- Covers the outer face of a pool robot's wheel and is the surface that rolls on the floor.
- The axle runs 70 mm above the floor.
- Datum: a step on the wheel's rim, counted outward.
- Wheel seat: 134.8 mm across at 0, 134.3 mm at 21, end face at 22. Behind the step the rim is 133.3 mm across for 9 mm.
- The wheel's web stands across the inside at 8, 128 mm wide, with six 10 mm holes 52 mm from the centre.
- An 8 mm axle ends at 22, in the centre.
- It must go on by hand pressure and stay on in use.
- The robot weighs 2.3 N in water, so the cap mustn't hold air.
- Pool water, sun, 80,000 a year.

The axle height fixes the outside at 140 mm, and the wheel's seat leaves a 2.4 mm wall. PP, injection moulded, stretches enough for an inner bead to snap 0.6 mm behind the step, and for the same bead to strip off the core.

The bead is three 20 mm lengths, evenly spaced, so that the wall bows at them instead of stretching all round. A full ring would press on the seat, where it passes the wheel's web, with some 4 N/mm x 420 mm = 1.7 kN, and at a friction of 0.3 the cap would take some 500 N to push on, far more than a hand gives. At the same 4 N/mm the three lengths press with 240 N, and the cap takes some 70 N. Their outer face slopes at 45°, from 0.7 mm behind the step at the tip to the wall level with the step; square to the pull, it would lock or tear on the core. The slope still keeps the cap on: pulling it off takes (1 + 0.3) / (1 - 0.3) = 1.9 times the bead's pressure, pushing it on only 0.3 times.

A closed face would trap air above the web's holes: up to 760 mm² x 15 mm = 11 cm³, or 0.1 N of lift per wheel on a 2.3 N robot. Nine 4 mm slots therefore run from near the centre out through the rim's corner. They shut off on the core and need no slides.

The face is a shallow dome with a 7 mm deep dimple in the middle, whose inside still clears the axle by 1.6 mm. Nine grooves, up to 1 mm deep, cross the tread in line with the slots. They run out through the rim's outer edge: if they ended 2 mm short of it, where they are 0.3 mm wider than the slot on each side, the small ledges left there would catch in the cavity.

The model, in CadQuery:

```python
"""Wheel cap. z runs outward along the axle, and the wheel's step lies at z = 143."""

import math
import cadquery as cq

DRAFT = 1  # degrees, on moulded walls
FINE_DRAFT = 0.6  # on ribs, bosses and bores
WHEEL_R = 70
CAP_IN, CAP_RIM, CAP_TOP, CAP_WALL = 137, 168, 176, 2.4  # z of the inner edge, the outer edge and the crown, and the wall's thickness
CAP_SLOTS, SLOT_W, DIMPLE_R, DIMPLE_DEEP = 9, 4, 15, 7
WHEEL_STEP = 143


def tan(degrees):
    return math.tan(math.radians(degrees))


CAP_BORE = WHEEL_R - CAP_WALL


def cap_section(depth):
    """Half of the cap's section, depth under its outside, filled down to the axis."""
    r, edge, crown, floor = WHEEL_R - depth, CAP_RIM - depth, CAP_TOP - depth, CAP_TOP - DIMPLE_DEEP - depth
    top_r, start = r - (edge - CAP_IN) * tan(FINE_DRAFT), CAP_IN - depth
    return (
        cq.Sketch()
        .segment((top_r, edge), (r, start))
        .segment((0, start))
        .segment((0, floor))
        .segment((DIMPLE_R - 8 + depth / 2, floor))
        .segment((DIMPLE_R + depth / 2, crown))
        .arc((DIMPLE_R + depth / 2, crown), (42, crown - 2.8), (top_r, edge))
        .assemble()
        .vertices(cq.selectors.BoxSelector((40, edge - 0.1, -1), (WHEEL_R + 1, CAP_TOP + 1, 1)))
        .fillet(max(2 - depth / 2, 0.6))
        .reset()
        .vertices(cq.selectors.BoxSelector((1, 0, -1), (30, CAP_TOP + 1, 1)))
        .fillet(3)
        .reset()
    )


cap = cq.Workplane("XZ").placeSketch(cap_section(0)).revolve(360, (0, 0), (0, 1))
cap = cap.cut(cq.Workplane("XZ").placeSketch(cap_section(CAP_WALL)).revolve(360, (0, 0), (0, 1)))

# the bead that snaps behind the wheel's step, in three lengths of 20; its outer face slopes at 45 degrees to strip off the core
bead = (
    cq.Workplane("XZ")
    .polyline([(CAP_BORE + 0.5, WHEEL_STEP - 4), (CAP_BORE + 0.5, WHEEL_STEP + 0.6), (CAP_BORE - 0.8, WHEEL_STEP - 0.7), (CAP_BORE - 0.8, WHEEL_STEP - 1)])
    .close()
    .revolve(17, (0, 0), (0, 1))
)
for i in range(3):
    cap = cap.union(bead.rotate((0, 0, 0), (0, 0, 1), 11.5 + 120 * i))  # between the tread's grooves

slots = (
    cq.Workplane("XY", origin=(0, 0, CAP_RIM - 3.5))
    .polarArray((WHEEL_R + 14) / 2 + 1, 0, 360, CAP_SLOTS)
    .slot2D(WHEEL_R + 2, SLOT_W)
    .extrude(15, taper=-DRAFT)
)
cap = cap.cut(slots)

grooves = (
    cq.Workplane("XY", origin=(0, 0, CAP_IN - 1))
    .polarArray(WHEEL_R + 2, 0, 360, CAP_SLOTS)
    .circle(5.4 / 2)
    .extrude(CAP_RIM - CAP_IN + 2, taper=-1.2)  # out through the rim's edge
)
cap = cap.cut(grooves)

result = cap
```
